Outline and drilling wanted for a small circuit board that joins four motor coil ends to a plug connector; the copper layout follows separately. x runs outward from the motor's axis, y across.

- Two plastic pegs, 1.6 mm, at x = 17.5, y = ±10.4, are staked over the board. They stand 1 mm above their ledge before the heads begin.
- The connector has six pins, 0.5 mm square, 2 mm apart in y, at x = 21.8. Its skirt leaves an opening 14.6 mm wide that ends at x = 25.1.
- The coil ends come down at x = 17.5, between y = -5 and 5, and are soldered on the far side.
- The housing has a pocket from x = 15.4 to 19.6, 25.3 mm long in y with round ends. Beyond it only the connector's opening is free.

A 30 N pull on the plug, along +x, must reach the pocket's wall before the pegs give way. The motor is made 500,000 times a year.

The board is a mechanical link as well as a circuit, so its outline does two jobs. It is FR4, 1 mm thick to suit the pegs, and routed in panels.

Its outer part is 14.4 mm wide and ends at x = 25, which leaves 0.1 mm at the sides and the end in the connector's skirt. At x = 17.5 a cross bar with round ends, 3.9 mm wide and 24.7 mm long, forms an ear on each side. The ears' outer edge is at x = 19.45. Under a pull they meet the pocket's wall after 0.15 mm and relieve the pegs. A router can't cut a sharp inner corner, so the two between the outer part and the ears have a 0.5 mm radius, which a 1 mm cutter leaves.

Peg holes are 1.8 mm. The pin holes are 0.75 mm, because a 0.5 mm square pin measures 0.71 mm across its corners.

A bay 12 mm wide and 2.5 mm deep is cut into the inner edge. It reaches x = 18.05, so all four coil ends pass through it to the solder side.

The part in OpenSCAD (millimetres):

```openscad
// Board.

$fn = 96;

HOOD_END = 25;
PEG_X = 17.5;
PEG_PITCH = 20.8;
BOARD_T = 1;
BOARD_W = 14.4;
BOARD_TO = HOOD_END;
BOARD_R = 0.5;
EAR_D = 3.9;
PEG_HOLE = 1.8;
// lets the coil ends through to their lands
BAY_W = 12;
BAY_DEPTH = 2.5;
BAY_R = 1;
PIN_X = 21.8;
PINS = 6;
PIN_PITCH = 2;
PIN_HOLE = 0.75;

eps = 0.01;

module peg_places() {
    for (y = [-PEG_PITCH / 2, PEG_PITCH / 2])
        translate([PEG_X, y]) children();
}

module ears() {
    hull() peg_places() circle(d = EAR_D);
}

// Fills the corner between the lower ear and the board, as a 1 mm cutter leaves it.
module ear_fillet() {
    translate([PEG_X + EAR_D / 2, -BOARD_W / 2])
        difference() {
            translate([-eps, -BOARD_R]) square(BOARD_R + eps);
            translate([BOARD_R, -BOARD_R]) circle(r = BOARD_R);
        }
}

module board_outline() {
    difference() {
        union() {
            translate([PEG_X, -BOARD_W / 2])
                offset(r = BOARD_R) offset(delta = -BOARD_R)
                    square([BOARD_TO - PEG_X, BOARD_W]);
            ears();
            ear_fillet();
            mirror([0, 1]) ear_fillet();  // the upper ear's
        }
        translate([PEG_X - EAR_D / 2, 0])
            offset(r = BAY_R)
                square([2 * (BAY_DEPTH - BAY_R), BAY_W - 2 * BAY_R], center = true);
    }
}

module board() {
    difference() {
        linear_extrude(BOARD_T) board_outline();
        peg_places()
            translate([0, 0, -eps]) cylinder(d = PEG_HOLE, h = BOARD_T + 2 * eps);
        for (i = [0 : PINS - 1])
            translate([PIN_X, (i - (PINS - 1) / 2) * PIN_PITCH, -eps])
                cylinder(d = PIN_HOLE, h = BOARD_T + 2 * eps);
    }
}

board();
```
